Please draw the wheel that guides the cord round a prosthetic finger's knuckle. It turns on the knuckle's 3 mm stainless pin, in a slot 2.4 mm wide whose end wall stands 7.2 mm from the pin's axis.

Two strands of 0.6 mm braided cord pass it, one on the palm side to bend the finger and one at the back to straighten it. The cord's centre line must run 6.4 mm from the pin's axis, since that arm sets the finger's force. Strands may come in up to about 17° askew and must neither climb out nor slip down beside the wheel.

The pull reaches 96 N, and the joint turns slowly through 90°. There is no lubrication. A year's hands take 25.

The arm fixes the groove: with 0.6 mm cord on a 6.4 mm centre line, its floor has a radius of 6.1 mm. The rim is 13.8 mm across, so the groove is 0.8 mm deep and the cord lies wholly inside it. That rim also leaves only 0.3 mm to the slot's end wall, half the cord's thickness, so a slack strand can't slip in there.

The sides flare about 29° each way from a floor as wide as the cord, which guides a strand that runs in askew. At 17° the strand leans on the rim, so its wear there is to be tested.

Turned C360 brass runs dry on a stainless pin. When the little finger is fully bent, the strand at the back wraps 140° round the wheel, and the pin sees up to 2 x 96 x sin 70° = 180 N. Between its chamfers the 3.1 mm bore bears on 1.4 mm, so the pressure is 180 / (3 x 1.4) = 43 MPa, acceptable for slow, short turns. A width of 2 mm leaves 0.4 mm of side play.

The part in build123d (millimetres):

```python
"""Knuckle sheave."""

import math
from collections import namedtuple
from build123d import *

PIN = 3
Hinge = namedtuple("Hinge", "pin tongue lobe arm keeper wire coil preload")
KNUCKLE = Hinge(PIN, 6.9, 11.5, 6.4, (9.8, 4.2), 0.6, 10.5, 15)
TENDON = 0.6
Wheel = namedtuple("Wheel", "arm d width")
KNUCKLE_SHEAVE = Wheel(KNUCKLE.arm, 13.8, 2)
SHEAVE_BORE = 3.1
SHEAVE_RIM = 0.25
SMALL_CHAMFER = 0.3


def outline(corners):
    """A flat face through corners (u, v, radius)."""
    spots, bends = [Vector(u, v) for u, v, _ in corners], []
    for before, here, after, (_, _, r) in zip(spots[-1:] + spots, spots, spots[1:] + spots, corners):
        a, b = (before - here).normalized(), (after - here).normalized()
        half = math.acos(a.dot(b)) / 2
        bends.append((here + a * r / math.tan(half), here + (a + b).normalized() * (r / math.sin(half) - r), here + b * r / math.tan(half), r))
    edges = []
    for (start, middle, end, r), following in zip(bends, bends[1:] + bends):
        if r:
            edges.append(Edge.make_three_point_arc(start, middle, end))
        edges.append(Edge.make_line(end, following[0]))
    return Face(Wire(edges))


def turned(profile, mode=Mode.ADD):
    """A body of revolution about z, from corners (r, z) or (r, z, radius)."""
    revolve(Plane.XZ * outline([(*corner, 0)[:3] for corner in profile]), Axis.Z, mode=mode)


wheel = KNUCKLE_SHEAVE

floor, side = wheel.arm - TENDON / 2, wheel.width / 2
half = [(SHEAVE_BORE / 2, side - SMALL_CHAMFER), (SHEAVE_BORE / 2 + SMALL_CHAMFER, side), (wheel.d / 2, side), (wheel.d / 2, side - SHEAVE_RIM), (floor, TENDON / 2)]
with BuildPart() as sheave:
    turned(half + [(r, -z) for r, z in half[::-1]])

result = sheave.part
```
